- Sits on a vertical lead screw between its upper ball bearing and two thin locknuts, and passes the nuts' grip to the bearing's inner ring.
- Datum: the bearing's top face.
- Shaft: a 10 mm h7 journal, with a thread run-out groove from 0.5 to 2.5 mm above the datum. M10 × 1 thread follows, up to 15 mm.
- Nuts: 5 mm high each, 16 mm across flats.
- The inner ring is 15.1 mm outside; the outer ring begins just beyond it and stands still.
- Axial load: 600 N at most.
- Open to sea water at 610 bar.
- Three a year.

Without a spacer the first nut would sit over the run-out groove, and its 16 mm face would reach past the turning inner ring and overhang the still outer one. A ring 3 mm long cures both. It ends 0.5 mm above the groove, and both nuts then finish at 13 mm, inside the 15 mm of threaded end.

The outside is 14 mm, so the ring stays within the 15.1 mm inner ring. The bore of 10.1 mm slides over the journal and the thread.

Chamfers of 0.3 mm leave a contact face from 10.7 to 13.4 mm, or 51 mm². The 600 N alone puts 12 MPa on it. The nuts' grip comes on top: a nut tightened to 10 N m presses with some 5 kN, and both together make 110 MPa. Annealed 316 yields at about 205 MPa, so the face holds. The ring is turned from 316 bar. Sea water hardly attacks its open faces, but can eat into it in tight gaps, as under the nuts and in the bore. So the joint is rinsed with fresh water after each dive, and the ring is looked at whenever the nuts are off.

The part in CadQuery (millimetres):

```python
"""Bearing spacer."""

import cadquery as cq

chamfer_size = 0.3

BEARING_BORE = 10
SPACER_T, SPACER_D = 3, 14

result = (
    cq.Workplane("XY")
    .circle(SPACER_D / 2)
    .circle((BEARING_BORE + 0.1) / 2)
    .extrude(SPACER_T)
    .edges("%CIRCLE")
    .chamfer(chamfer_size)
)
```
